In a robot arm's joint, this hollow part links the motor's rotor to a 100:1 reducer, at up to 4.1 N m and 2,000 rpm. Distances run rearward from the reducer's input face. That face ends a 54 mm boss, 6.6 long, and has six M4 threads on a 45 circle. The glued rotor has a 62 bore and spans −0.5 to 28.5. A 55 × 72 × 9 bearing sits from 32.7 to 41.7. Behind it, from 42.2 to 48.3, lies a clutch whose two washers must turn with the part; their bores are 52.3 with flats 50.3 apart. A pressure plate closes the end at 48.3, held by M4 × 55 screws that run through to the reducer, and its pilot enters 1.4 into a 37 bore. That bore also holds a 30 × 37 × 4 bearing for a 31.75 mm cable tube that turns a hundred times slower. 80 a year.

Through a 100:1 reducer the rotor's inertia counts ten thousandfold at the joint, so the shaft is aluminium. It is 7075-T6, because the screw holes leave only 1.25 mm of wall to the clutch seat and 1.75 to the tube's bearing.

Turning from bar gives all the concentric seats. A skirt 4 mm deep fits over the reducer's boss with 0.04 play and centres the shaft. Its rear shoulder, 66 across, stops the rotor, whose 61.94 seat leaves a glue line of 0.03 all round. The rear bearing's inner ring is a light press on 55.01, against a shoulder of 57.4 that touches only that ring.

The end steps down to 52 for the clutch, with two flats milled 50 apart to drive the washers. Inside it, a 36.99 bore, 5.5 deep, grips the tube's bearing and leaves room for the plate's pilot. That grip is only 0.01, and the aluminium outgrows the steel ring by as much after a rise of about 23 K, so the ring is also bonded in with retaining compound; by the grip alone it would creep in a warm joint. Six 4.5 mm holes run the full 48.3 mm, so one set of screws clamps plate, shaft and reducer. The 35 mm bore clears the cable tube.

The part in OpenSCAD (millimetres):

```openscad
// Large rotor shaft. z = 0 is the mouth of the joint's housing and z points rearward; the reducer's input face lies at z = 61.5.

$fn = 192;
eps = 0.01;

CLEAR = 4.5;  // M4
LEAD = 0.5;  // lead-in chamfer of bores and spigots
SLIP = 0.04;
GRIP = 0.01;  // interference of a bearing's fixed ring; the tube bearing's is also bonded in with retaining compound, as warm aluminium outgrows it
BOND = 0.06;  // glue line on a diameter
GAP = 1;  // between a housing's mouth and the next link: running gap
COLLAR = 2;  // output flange's collar
STEP = GAP + COLLAR;
STAR_T = 1.21;
LINING_T = 0.5;
CLUTCH_WASHER_T = 0.91;
PRESSURE_T = 2.2;
DISC_T = 0.5;
HUB_PILOT = 1.5;
STUB_STEP = 1.5;  // the rotor shaft's shoulder under the clutch
STUB_FLAT = 1;  // the flats that drive its washers
WAVE_HIGH = 2.1;

// Hollow strain wave unit, 100:1, with its own crossed roller bearing
reducer_length = 65.5;
reducer_in_d = 54;
reducer_in_pcd = 45;

motor_bore = 62;
bearing = [55, 72, 9];  // bore, outside, width
steady = [30, 37, 4];  // the cable tube's bearing in the rotor shaft: bore, outside, width
input_screw = 55;  // length at the reducer's input

input_end = reducer_length - STEP - 1;
stator = input_end + 1.5;
disc = input_end + input_screw - 4 - DISC_T;
shaft_end = disc - PRESSURE_T;
star = shaft_end - LINING_T - STAR_T;
stub = star - LINING_T - WAVE_HIGH - 2 * CLUTCH_WASHER_T;
stub_r = bearing[0] / 2 - STUB_STEP;
steady_seat = shaft_end - HUB_PILOT - steady[2];
race = stub - 0.5 - bearing[2];

INPUT_SCREWS = 6;

module rotor_shaft_profile() {
    seat = (bearing[0] + GRIP) / 2;
    low = input_end - 4;
    hub = (motor_bore - BOND) / 2;
    pilot = (reducer_in_d + SLIP) / 2;
    steady_r = (steady[1] - GRIP) / 2;
    bore = steady[1] / 2 - 1;

    polygon([
        [bore, input_end],
        [pilot, input_end],
        [pilot, low + LEAD],
        [pilot + LEAD, low],
        [motor_bore / 2 + 2, low],
        [motor_bore / 2 + 2, stator - 2],
        [hub, stator - 2],
        [hub, race - 2],
        [seat + 1.2, race - 1],
        [seat + 1.2, race],
        [seat, race],
        [seat, stub - 0.3],
        [seat - 0.3, stub],
        [stub_r, stub],
        [stub_r, shaft_end - 0.3],
        [stub_r - 0.3, shaft_end],
        [steady_r + 0.3, shaft_end],
        [steady_r, shaft_end - 0.3],
        [steady_r, steady_seat],
        [bore, steady_seat]
    ]);
}

module rotor_shaft_holes() {
    for (k = [0 : INPUT_SCREWS - 1])
        rotate([0, 0, 360 * k / INPUT_SCREWS])
            translate([reducer_in_pcd / 2, 0, input_end - eps])
                cylinder(d = CLEAR, h = shaft_end - input_end + 2 * eps);
}

module stub_flats() {
    for (a = [90, 270])
        rotate([0, 0, a])
            translate([stub_r - STUB_FLAT, -stub_r, stub])
                cube([2 * STUB_FLAT, 2 * stub_r, shaft_end - stub + eps]);
}

module rotor_shaft() {
    difference() {
        rotate_extrude() rotor_shaft_profile();
        rotor_shaft_holes();
        stub_flats();
    }
}

rotor_shaft();
```
